Each driven wheel of a small floor toy needs a tyre, two per toy and 400,000 a year. The wheel has a groove 12.4 mm across at the bottom and 3.2 mm wide, between flanges of 15 mm. The tread, as fitted, should run 9 to 9.4 mm from the axle; the housing round the wheel starts at 9.8 mm.

The floor's grip limits the torque on the two wheels together to 18 mN m. On smooth indoor floors the tyre should grip with a friction of about 0.7. It must not creep round on the wheel, and children must not be able to roll it off easily. It is pushed on by hand from the outer side.

Grip and stretch both ask for a soft rubber, and TPE can be injection moulded in seconds without curing.

The tyre is 3.2 mm wide and fills the groove, so the flanges hold it sideways. Its bore is 11.6 mm, 0.8 less than the groove, which stretches it by 7 % and keeps it from creeping. The drive asks for only 18/9/2 = 1 N per tyre.

Moulded 18 mm across, it grows to about 18.5 mm when stretched. The tread then runs at 9.3 mm, with 0.5 mm left to the housing. It stands well over 1 mm proud of the flanges, so these do not touch the floor.

One edge of the tread has a 0.8 mm radius. The other is square, as the mould parts there and leaves the tread without a seam.

CAD program (build123d, mm):

```python
"""Tyre."""

import math
from build123d import *

DRAFT = 0.6
WHEEL_D = 18
WHEEL_W = 5
RIM_D, RIM_FLANGE, TYRE_STRETCH = 12.4, (15, 0.9), 0.8  # the tyre lies in a groove between two flanges
Z = Vector(0, 0, 1)
ON_FLOOR = (Align.CENTER, Align.CENTER, Align.MIN)


def post(at, way, d, length, draft=DRAFT):
    """A drafted boss or cored hole that is d across at its start, and grows along way; with a negative draft, as for this bore, it narrows."""
    return Solid.make_cone(d / 2, d / 2 + length * math.tan(math.radians(draft)), length, Plane(at, z_dir=way))


with BuildPart() as tyre:
    Cylinder(WHEEL_D / 2, WHEEL_W - 2 * RIM_FLANGE[1], align=ON_FLOOR)
    fillet(edges().filter_by(GeomType.CIRCLE).sort_by(Axis.Z)[-1], 0.8)
    add(post((0, 0, 0), Z, RIM_D - TYRE_STRETCH, WHEEL_W, -DRAFT), mode=Mode.SUBTRACT)

result = tyre.part
```
